- Carries the hand unit of a haptic arm on the end of its forearm, from one side only, so that it can tilt.
- Datum: the wrist centre, where the forearm's axis crosses the tilt axis at a right angle.
- Forearm: a carbon tube, 12 mm outside, ending 53 mm behind the datum. Its end stays open for a lead.
- Tilt axle: 5 mm, on the right. It runs in two 5 × 11 × 5 mm bearings, the first starting 16 mm from the datum and the second ending at 29 mm; a wave washer preloads them.
- Hand unit: reaches 15.5 mm to the right and tilts by ±43.5°. Only the part's outer arm may pass in front of the tube's end.
- A push rod runs 34 mm to the right. It ends on a 6 mm post of the hand unit, which passes under the arm 20 mm from the tilt axis and swings with the unit.
- Load: 10 N in any direction, 60 mm from the datum; rod forces add up to 54 N along the forearm.
- Seen by the user; 80 a year.

Holding from one side leaves the other free for the hand unit's lead, but the arm then bends and twists. I mill it in one piece from 6061, so no joint can give.

A collar 15.5 mm across and 10 mm long is bonded on the tube; its 12.1 mm bore leaves a 0.05 mm glue line. From there the arm goes sideways, then forward, 8 mm high and 7.5 mm thick. It starts 16 mm from the datum, 0.5 mm clear of the hand unit. The outer bend has a radius of 10 mm.

Hand and rod together stress the arm to roughly 20 MPa, so stiffness matters more. With 10 N across it at the tilt axis, the 53 mm arm bends about 0.03 mm. At the hand, 60 mm away, the same force also twists the arm by 0.0024 rad, which adds about 0.15 mm there.

The hub is 14 mm across and 13 mm long: two bearings and a 3 mm shoulder between them. Each seat is cut from its own side, and the bore between is drilled in the second set-up. The wave washer presses the bearings towards the shoulder. Tumbling and anodising give the visible finish.

CAD program (CadQuery, mm):

```python
"""Yoke. X runs forward along the forearm's axis, Y to the left and Z up; the wrist centre is at X = 200."""

import cadquery as cq

FOREARM = 200
SMALL_RING_FIT = 0.008
BOND = 0.1  # glue line, on the diameter
LEAD = 0.3  # lead-in chamfer
BEARINGS = {6804: (20, 32, 7), 6800: (10, 19, 5), 688: (8, 16, 5), 686: (6, 13, 5), 695: (5, 13, 4), 685: (5, 11, 5), 684: (4, 9, 4)}
FORE_TUBE_D = 12
YOKE_COLLAR, YOKE_X, YOKE_Y, YOKE_W, YOKE_BEND, YOKE_HUB, YOKE_HUB_Y = 15.5, (137, 147), (-23.5, -16), 8, 10, 14, -29
YOKE_INNER_BEND = 3.2


def boss(d, length, plane, point):
    return cq.Workplane(plane, origin=point).circle(d / 2).extrude(length)


def mouth(d, size, plane, point):
    """A 45 degree countersink on a hole of diameter d."""
    along = cq.Workplane(plane).plane.zDir
    return cq.Workplane(obj=cq.Solid.makeCone(d / 2 + size, d / 2, size, cq.Vector(*point), along))


def seat(d, depth, plane, point):
    """A fitting bore with its lead-in."""
    return boss(d, depth, plane, point).union(mouth(d, LEAD, plane, point))


outer_y, inner_y = YOKE_Y
back = YOKE_X[0] + 2
yoke = (
    cq.Workplane("XY")
    .moveTo(back, 0)
    .lineTo(back, outer_y + YOKE_BEND)
    .tangentArcPoint((back + YOKE_BEND, outer_y), relative=False)
    .lineTo(FOREARM, outer_y)
    .lineTo(FOREARM, inner_y)
    .lineTo(YOKE_X[1] + YOKE_INNER_BEND, inner_y)
    .tangentArcPoint((YOKE_X[1], inner_y + YOKE_INNER_BEND), relative=False)
    .lineTo(YOKE_X[1], 0)
    .close()
    .extrude(YOKE_W / 2, both=True)
    .union(boss(YOKE_COLLAR, YOKE_X[1] - YOKE_X[0], "YZ", (YOKE_X[0], 0, 0)))
    .union(boss(YOKE_HUB, inner_y - YOKE_HUB_Y, "XZ", (FOREARM, inner_y, 0)))
)

# the two corners where the arm runs into the hub
hub_x = FOREARM - ((YOKE_HUB / 2) ** 2 - (YOKE_W / 2) ** 2) ** 0.5
yoke = (
    yoke.edges("|Y")
    .edges(cq.selectors.BoxSelector((hub_x - 0.5, outer_y, -YOKE_W), (hub_x + 0.5, inner_y, YOKE_W)))
    .fillet(3.2)
)

yoke = yoke.cut(seat(FORE_TUBE_D + BOND, YOKE_X[1] - YOKE_X[0], "YZ", (YOKE_X[0], 0, 0)))
for y, plane in ((inner_y, "XZ"), (YOKE_HUB_Y, "ZX")):  # a bearing from each side, against the shoulder between them
    yoke = yoke.cut(seat(BEARINGS[685][1] - SMALL_RING_FIT, BEARINGS[685][2], plane, (FOREARM, y, 0)))
yoke = yoke.cut(boss(BEARINGS[685][1] - 2, inner_y - YOKE_HUB_Y, "XZ", (FOREARM, inner_y, 0)))

result = yoke
```
